Behind a servo motor's housing, one part must hold the rotor's rear bearing and a 4 Nm brake, give the wiring room, and seat two sockets; it runs at up to 110 °C, sealed against water, and 3,000 are needed a year. From the housing's rear face rearward, the housing has a 74 mm bore, M4 threads at ±36, ±20 mm and a 3 mm dowel at -20, -36 mm; the bearing, 32 x 10 mm, floats from -11 to -1 mm against a wave washer 1.5 mm high; the brake, 54 mm across, starts at 3 mm, with three M3 screws on a 46 mm circle and a 3 mm pin; and a cover closes the room at 36 mm, with M3 screws at ±26 mm. The sockets' 25 mm square flanges sit 41 mm above the axis, ±13.5 mm across and 18 mm back, each on four M2.5 screws 19.8 mm apart, and they and an M4 earth screw need bare metal. The housing is 82 mm across its faces, and recessed along each corner so that four M6 flange bolts, on a 95 mm circle, can go in from behind; the part must leave their way free.

A deep cup with bosses, pad and hub would be slow to mill from solid, so it is die-cast in A380. It opens rearward and has draft throughout. The walls taper from 3.5 mm at the flange to about 2.1 mm at the rim.

Bearing seat and spigot are turned in one chucking. The seat is 32.01 mm, so the bearing can slide as the shaft grows, and it is 1.5 mm deeper than the bearing for the wave washer. A turned recess, 2 mm deep, centres the brake. The floor there is only 3.5 mm thick, so bosses on its far side give the M3 screws 5.5 mm of thread.

The sockets' pad is milled flat at 41 mm and the earth's seat is milled too. Both stay unpainted to conduct. A rib under the pad gives the sockets' inner screws depth. But pad and rib are at most 6 mm thick together, and the holes are drilled 8.4 mm deep: all four open into the room, and along dry threads water would creep in. A deeper rib would close them, but leave only 0.6 mm of casting between the rear two and the earth screw's thread. So these four screws are set with anaerobic thread sealant, rated to 150 °C. It goes on the threads alone, as the pad must conduct, and is renewed whenever a screw comes out. An O-ring groove seals the spigot, and a 5.5 mm hole passes the winding's leads.

The part in CadQuery (millimetres):

```python
"""Rear shield."""

import math
import cadquery as cq

LEAD = 0.5  # lead-in chamfer
EDGE = 0.3  # broken edge
SLIP = 0.04  # clearance of a spigot, off the shaft
CLEAR = {2.5: 2.7, 3: 3.4, 4: 4.5, 5: 5.5, 6: 6.6}  # ISO 273
PITCH = {2.5: 0.45, 3: 0.5, 4: 0.7, 5: 0.8, 6: 1, 17: 1}
REAR_BEARING = (12, 32, 10)  # 6201
GLAND_W = 2
GLAND_DEPTH = 1.15
SQUARE = 82
CROWN, LAND, RECESS_R, LAND_R = 1.4, 27, 6.5, 1.5
TIE_AT = (36, 20)
SHIELD_DOWEL = (3, 8)
REAR_DOWEL_AT = (-20, -36)
SHIELD_DOWEL_HOLE = SHIELD_DOWEL[0] + 0.1  # the spigot centres a shield, and the dowel only clocks it
SPIGOT_L = 5
SPIGOT_BORE = 67
DRAFT, CORE_DRAFT, STOCK = 1, 3, 0.5  # die castings
KEEPER_BOSS_D = 7
BOSS_D = 8
REAR_FLANGE_T, REAR_L, BODY_W, BODY_R, PAD_W, PAD_TOP = 5, 36, 64, 11.5, 53, SQUARE / 2
ROOM_W, BAY_W, BAY_TOP, ROOM_DRAFT = 57, 38, 37, 1.5
REAR_HUB_D, REAR_HUB_L, BRAKE_FLOOR, BRAKE_BOSS_H, WAVE_GAP, REAR_SHOULDER_D = 40, 11, 3, 2.5, 1.5, 26
LEAD_HOLE_D, LEAD_HOLE_R, LEAD_TURN = 5.5, 30.5, 116
SPINE_W, SPINE_FROM = 13, 35  # rib under the sockets, for their inner screws
EARTH_Y, EARTH_Z, EARTH_SEAT_W, EARTH_DEPTH = 32.5, 30.5, 8, 8
WINDOW_D, WINDOW_DEPTH, SOCKET_THREAD_DEPTH, COVER_THREAD_DEPTH = 16, 5, 7, 7.5
COVER_SCREW_AT = 26
SOCKET_SCREW_AT = 9.9
ELBOW_Y = 13.5
ELBOW_Z = 18
STATOR_D = 74
BRAKE_D = 54
BRAKE_PCD = 46
BRAKE_PIN = (3, 3)


def polar(r, angle):
    return (r * math.cos(math.radians(angle)), r * math.sin(math.radians(angle)))


def circle_of(d, count, first=0):
    return [polar(d / 2, first + 360 * k / count) for k in range(count)]


def corners_of(x, y):
    return [(x, y), (-x, y), (-x, -y), (x, -y)]


def lean(height, angle=CORE_DRAFT):
    """What draft takes off a diameter over that height."""
    return 2 * height * math.tan(math.radians(angle))


TIE_HOLES = corners_of(*TIE_AT)
BRAKE_HOLES = circle_of(BRAKE_PCD, 3, 90)
BRAKE_PIN_AT = polar(BRAKE_PCD / 2, 270)
COVER_HOLES = corners_of(COVER_SCREW_AT, COVER_SCREW_AT)
SOCKET_HOLES = [(-ELBOW_Y, 0), (ELBOW_Y, 0)]
SOCKET_FLANGE_HOLES = corners_of(SOCKET_SCREW_AT, SOCKET_SCREW_AT)
SOCKET_SCREWS = [(u + x, v + y) for u, v in SOCKET_HOLES for x, y in SOCKET_FLANGE_HOLES]
LEAD_HOLE = polar(LEAD_HOLE_R, LEAD_TURN)


def chamfered(outline):
    """A turned outline as plain (diameter, z) points, with its chamfers worked in."""
    points = []
    for k, (d, z, *size) in enumerate(outline):
        if not size:
            points.append((d, z))
            continue
        for other in (outline[k - 1], outline[(k + 1) % len(outline)]):
            share = size[0] / math.hypot((other[0] - d) / 2, other[1] - z)
            points.append((d + (other[0] - d) * share, z + (other[1] - z) * share))
    return points


def turned(outline):
    points = [(d / 2, z) for d, z in chamfered(outline)]
    return cq.Workplane("XZ").polyline(points).close().revolve(360, (0, 0, 0), (0, 1, 0))


def band(d0, d1, z, width):
    """A ring, or the tool for a groove."""
    return turned([(d0, z), (d1, z), (d1, z + width), (d0, z + width)])


def drill_depth(size, depth):
    return depth + 3 * PITCH[size]


def tapped(size, depth):
    """A blind thread from z = 0 down, with its core hole."""
    core, deep = size - PITCH[size], drill_depth(size, depth)
    return turned([(0, 0), (size, 0), (size, -depth), (core, -depth), (core, -deep), (0, -deep - 0.18 * core)]).val()


def tap(body, plane, spots, size, depth):
    thread = tapped(size, depth)
    return body.copyWorkplane(cq.Workplane(plane)).pushPoints(spots).cutEach(lambda loc: thread.moved(loc), True)


def motor_outline(inset=0):
    """Four crowned faces, with a recess along each corner for the flange bolts."""
    middle, edge, land = SQUARE / 2 - inset, SQUARE / 2 - CROWN - inset, LAND - inset
    path = cq.Workplane().moveTo(edge, -land)
    for c, s in ((1, 0), (0, 1), (-1, 0), (0, -1)):
        top, end, corner, start = (
            (x * c - y * s, x * s + y * c) for x, y in ((middle, 0), (edge, land), (land, land), (land, edge)))
        path = path.threePointArc(top, end).lineTo(*corner).lineTo(*start)
    wire = path.close().val()

    def by_distance(w):
        return sorted(w.Vertices(), key=lambda v: v.Center().Length)

    wire = wire.fillet2D(RECESS_R + inset, by_distance(wire)[:4])
    wire = wire.fillet2D(LAND_R - inset, by_distance(wire)[-8:])
    return cq.Sketch().face(wire)


def rounded(width, height, radius):
    return cq.Sketch().rect(width, height).vertices().fillet(radius).reset()


def padded_square(width, radius, pad_width, pad_top, pad_radius, boss_d=0):
    """A rounded square with a pad on top: the section of the rear shield, outside or inside."""
    outline = (
        rounded(width, width, radius)
        .push([(0, pad_top / 2)]).face(rounded(pad_width, pad_top, pad_radius))
        .reset().clean()
    )
    if boss_d:
        out = cq.Location((COVER_SCREW_AT * math.sqrt(2) + boss_d, 0, 0))
        spots = [cq.Location((0, 0, 0), (0, 0, 1), angle) * out for angle in (45, 135, 225, 315)]
        outline = outline.push(spots).slot(2 * boss_d, boss_d, mode="s").reset().clean()
    return outline


def raised(sketch, z):
    return sketch.moved(cq.Location((0, 0, z)))


def body_outline(z, stock=0):
    less = lean(z - REAR_FLANGE_T, DRAFT)
    return raised(padded_square(BODY_W - less, BODY_R - less / 2, PAD_W - less, PAD_TOP + stock - less / 2, 1.5 - less / 2), z)


def room_outline(z):
    more = lean(z - REAR_FLANGE_T, ROOM_DRAFT)
    return raised(padded_square(ROOM_W + more, 7 + more / 2, BAY_W + more, BAY_TOP + more / 2, 3 + more / 2, BOSS_D - more), z)


def lofted(*sections):
    return cq.Workplane().placeSketch(*sections).loft(ruled=True)


SWING = 120  # a facing cut clears the corners at this diameter
WAVE_SEAT = REAR_BEARING[2] - REAR_HUB_L + WAVE_GAP
REAR_TURNED = [
    (REAR_BEARING[1] + 0.01, -REAR_HUB_L, LEAD), (50, -REAR_HUB_L), (50, -SPIGOT_L), (STATOR_D - SLIP, -SPIGOT_L, LEAD), (STATOR_D - SLIP, 0), (SWING, 0),
    (SWING, REAR_L), (REAR_SHOULDER_D, REAR_L), (REAR_SHOULDER_D, WAVE_SEAT), (REAR_BEARING[1] + 0.01, WAVE_SEAT)]
REAR_GLAND = (STATOR_D - 2 * GLAND_DEPTH, STATOR_D, -1.5 - GLAND_W, GLAND_W)
TOP_OF_PAD = cq.Plane((0, PAD_TOP, ELBOW_Z), (1, 0, 0), (0, 1, 0))


def cast_rear_shield():
    """The die casting, parted at the flange's front face: a cup that opens rearward, for brake and wiring."""
    rim, nose, top = -SPIGOT_L - STOCK, -REAR_HUB_L - STOCK, REAR_L + STOCK
    seat, bore, recess = (d - 2 * STOCK for d in (REAR_BEARING[1], REAR_SHOULDER_D, BRAKE_D))
    casting = lofted(raised(motor_outline(), -STOCK), raised(motor_outline(0.2), REAR_FLANGE_T))
    casting = casting.union(lofted(body_outline(-STOCK, 2 * STOCK), body_outline(top, 2 * STOCK)))
    casting = casting.cut(lofted(room_outline(REAR_FLANGE_T), room_outline(top)))
    spine = (
        cq.Sketch()
        .push([(0, (SPINE_FROM + PAD_TOP) / 2)]).face(rounded(SPINE_W, PAD_TOP - SPINE_FROM, 1.5))
        .push([(0, EARTH_Y)]).circle(EARTH_SEAT_W / 2 + LEAD)
        .reset().clean()
    )
    casting = casting.union(
        cq.Workplane(origin=(0, 0, REAR_FLANGE_T)).placeSketch(spine)
        .extrude(EARTH_Z + STOCK - REAR_FLANGE_T, taper=ROOM_DRAFT))
    casting = casting.union(turned([
        (SPIGOT_BORE, 0), (SPIGOT_BORE + lean(-rim), rim), (STATOR_D + 2 * STOCK, rim), (STATOR_D + 2 * STOCK + lean(-rim), 0)]))
    casting = casting.union(turned([(0, nose), (REAR_HUB_D - lean(-nose), nose), (REAR_HUB_D, 0), (0, 0)]))
    casting = casting.cut(turned([
        (0, nose), (seat, nose), (seat - lean(WAVE_SEAT - nose), WAVE_SEAT - STOCK), (bore - lean(5), WAVE_SEAT - STOCK), (bore, BRAKE_FLOOR + STOCK),
        (recess - lean(5), BRAKE_FLOOR + STOCK), (recess, REAR_FLANGE_T), (0, REAR_FLANGE_T)]))
    in_trough = cq.Vertex.makeVertex((REAR_HUB_D + SPIGOT_BORE) / 4, 0, -STOCK)
    trough = casting.faces().sort(lambda f: f.distance(in_trough))[0]
    casting = trough.edges().fillet(1)
    less = lean(BRAKE_BOSS_H, 2 * CORE_DRAFT)
    boss = (
        cq.Workplane(origin=(BRAKE_PCD / 2 - 1, 0, 0))
        .slot2D(2 + KEEPER_BOSS_D, KEEPER_BOSS_D)
        .workplane(offset=-BRAKE_BOSS_H)
        .slot2D(2 + KEEPER_BOSS_D - less, KEEPER_BOSS_D - less)
        .loft(ruled=True)
    )
    for k in range(len(BRAKE_HOLES)):
        casting = casting.union(boss.rotate((0, 0, 0), (0, 0, 1), 90 + 360 * k / len(BRAKE_HOLES)))
    return casting


shield = cast_rear_shield().intersect(turned(REAR_TURNED))
shield = shield.cut(band(*REAR_GLAND))
shield = shield.cut(band(0, BRAKE_D, BRAKE_FLOOR, REAR_FLANGE_T))  # centres the brake

# The sockets' pad and the earth's seat are milled, and stay bare of paint.
shield = shield.cut(cq.Workplane(origin=(0, PAD_TOP, 0)).box(BODY_W, 3, REAR_L, centered=(True, False, False)))
shield = shield.cut(cq.Workplane(origin=(0, EARTH_Y, EARTH_Z)).box(SPINE_W, EARTH_SEAT_W, 2 * STOCK, centered=(True, True, False)))
shield = tap(shield, cq.Plane((0, 0, EARTH_Z)), [(0, EARTH_Y)], 4, EARTH_DEPTH)

shield = (
    shield.copyWorkplane(cq.Workplane(TOP_OF_PAD))
    .pushPoints(SOCKET_HOLES)
    .cskHole(WINDOW_D, WINDOW_D + 2 * EDGE, 90, WINDOW_DEPTH)
)
shield = tap(shield, TOP_OF_PAD, SOCKET_SCREWS, 2.5, SOCKET_THREAD_DEPTH)  # the inner four open into the room: their screws are set with sealant
shield = tap(shield, cq.Plane((0, 0, REAR_L)), COVER_HOLES, 3, COVER_THREAD_DEPTH)

for d, spots in ((CLEAR[4], TIE_HOLES), (3, BRAKE_HOLES), (BRAKE_PIN[0], [BRAKE_PIN_AT]), (LEAD_HOLE_D, [LEAD_HOLE])):
    shield = shield.cut(cq.Workplane().pushPoints(spots).circle(d / 2).extrude(REAR_FLANGE_T + 1, both=True))

shield = (
    shield.copyWorkplane(cq.Workplane(cq.Plane((*REAR_DOWEL_AT, 0), (1, 0, 0), (0, 0, -1))))
    .pushPoints([(0, 0)])
    .cskHole(SHIELD_DOWEL_HOLE, SHIELD_DOWEL_HOLE + 2 * EDGE, 90, REAR_FLANGE_T)
)

result = shield
```
